The top of a robot's base is closed by lift-off panels above the electrics. This one fills the strip beside the central axis, and the same panel must serve left and right.

Datum: machine centreline, rear face of the front member, tops of the cross members. The strip runs from x 57.5, the axis's side, to 165.25, where the next panel begins, and from y 0 to 850. The panel rests on 30 mm wide cross members at y 15, 285, 575 and 835. Its top is flush with the frame at height 25.

At the front, one screw head at x 156.75 projects 4 mm to the rear, with its underside at height 2.5. The rear member has M4 screws coming forward at x 93.4 and 129.4, height 15.

A hand may lean on it with 100 N. It is wiped often. Make 200 a year.

The panel must lift off without tools at the front, so its own edge becomes the hook. I fold it from 1.5 mm aluminium 5052-H32, which bends without cracking. A powder coat takes the wiping.

The section is a shallow box 25 mm high with both sides returned 16 mm inward at the bottom. The returns rest on the cross members. At the front the outer one slips under the screw head, with 1 mm over the bare sheet so that the coated panel can enter nose down. At 106.75 mm wide and 849 mm long, it keeps 0.5 mm or so to its neighbours; only the tab at the rear goes 0.5 mm further and lies against the rear member.

At the rear a 60 mm tab folds down with two 5.4 mm holes for M4 clinch nuts, since 1.5 mm is too thin to tap. Notches beside the tab let it bend freely. Everything is symmetrical, so one panel fits both sides.

Between cross members it bends about 0.03 mm as a beam under 100 N; the thin top dips more.

The model, in build123d:

```python
"""Inner deck. x counts from the panel's own middle, 111.375 from the machine centreline; y and z count from the brief's datum."""

from build123d import *

REAR = (0, 1, 0)
CUT = Mode.SUBTRACT
BASE_L = 850
BASE_H = 105
SHELF_Z = 51
CROSS_H = 29
CROSS_TOP = SHELF_Z + CROSS_H
DECK_T = 1.5
DECK_H, DECK_RETURN, DECK_GAP = BASE_H - CROSS_TOP, 16, 0.5
DECK_INNER = (58, 164.75)
DECK_TAB_W, DECK_TAB_H, DECK_RELIEF, DECK_SCREW_XS, DECK_SCREW_Z = 60, 17, (2, 5), (-18, 18), 95


def facing(spots, way):
    return [Location(Plane(spot, z_dir=way)) for spot in spots]


def block(x, y, z, mode=Mode.ADD):
    with Locations((sum(x) / 2, sum(y) / 2, sum(z) / 2)):
        Box(abs(x[1] - x[0]), abs(y[1] - y[0]), abs(z[1] - z[0]), mode=mode)


def across(width):
    return (-width / 2, width / 2)


def bore(spots, way, d, depth):
    """Holes into a face that looks along way."""
    with Locations(*facing(spots, way)):
        Cylinder(d / 2, depth, align=(Align.CENTER, Align.CENTER, Align.MAX), mode=CUT)


def folded(plane, corners, thickness, radius):
    """The section of a bent strip, along the corners of its middle line."""
    with BuildSketch(plane) as section:
        with BuildLine():
            FilletPolyline(*corners, radius=radius + thickness / 2)
        trace(line_width=thickness)
    return section.sketch


CLINCH_HOLE = 5.4  # for M4 clinch nuts
edges = DECK_INNER

out, mid = (edges[1] - edges[0]) / 2, DECK_T / 2
half = [(out - DECK_RETURN, mid), (out - mid, mid), (out - mid, DECK_H - mid)]
tab = [(BASE_L - 2 * DECK_RELIEF[1], DECK_H - mid), (BASE_L - mid, DECK_H - mid), (BASE_L - mid, DECK_H - DECK_TAB_H)]
with BuildPart() as panel:
    extrude(folded(Plane.XZ.offset(-DECK_GAP), half + [(-x, z) for x, z in half[::-1]], DECK_T, DECK_T), BASE_L - 2 * DECK_GAP, dir=REAR)
    block(across(DECK_TAB_W + 2 * DECK_RELIEF[0]), (BASE_L - DECK_RELIEF[1], BASE_L), (0, DECK_H), CUT)
    extrude(folded(Plane.YZ, tab, DECK_T, DECK_T), DECK_TAB_W / 2, both=True)
    bore([(x, BASE_L, DECK_SCREW_Z - CROSS_TOP) for x in DECK_SCREW_XS], REAR, CLINCH_HOLE, DECK_T)

result = panel.part
```
